Design the ring between shaft and magnets in a six-pole servo rotor. It carries the magnets and closes their field from pole to pole.

The shaft's seat is 36.04 mm in diameter and 60 mm long, ending at a 42 mm collar; the ring comes on from the other side, over a 34 mm diameter. Eighteen arc magnets, 4 mm thick and 20 mm long, are bonded round the outside in six rows of three, under a band 0.4 mm thick. All this turns in a stator bore of 80 mm, 60 mm long, and should run with an air gap of about 0.6 mm. Peak torque is 19 N m in both directions, speed 2000 rpm, temperature up to about 100 °C. Yearly need: 3,000.

The outside follows from the gap: 80 − 2 × (0.6 + 0.4 + 4) = 70 mm. The length is 60 mm, to match the three magnets in a row and the stator.

The magnets' field turns with the ring and hardly changes in it, so solid steel serves and a pile of sheets isn't needed. I turn it in C45 from hollow bar, outside and bore in one chucking, so that the magnets run true to the shaft. The wall is 17 mm, a generous path from pole to pole.

The bore is ground to 36 mm, 0.04 mm under the seat. By estimate that press fit holds about 600 N m, far above the 19 N m peak, so there is no key to cut into the iron or upset the balance. A 0.5 mm lead-in at each end of the bore lets it start straight on the seat from either side.

CAD program (CadQuery, mm):

```python
"""Rotor core."""

import cadquery as cq

LEAD_IN = 0.5
SHEET_T = 0.5
SHEETS = 120
STACK_L = SHEETS * SHEET_T
CORE_D = 70
CORE_BORE = 36

# A through bore with a lead-in at each end
result = (
    cq.Workplane("XY")
    .circle(CORE_D / 2)
    .circle(CORE_BORE / 2)
    .extrude(-STACK_L)
    .edges(cq.selectors.RadiusNthSelector(0))
    .chamfer(LEAD_IN)
)
```
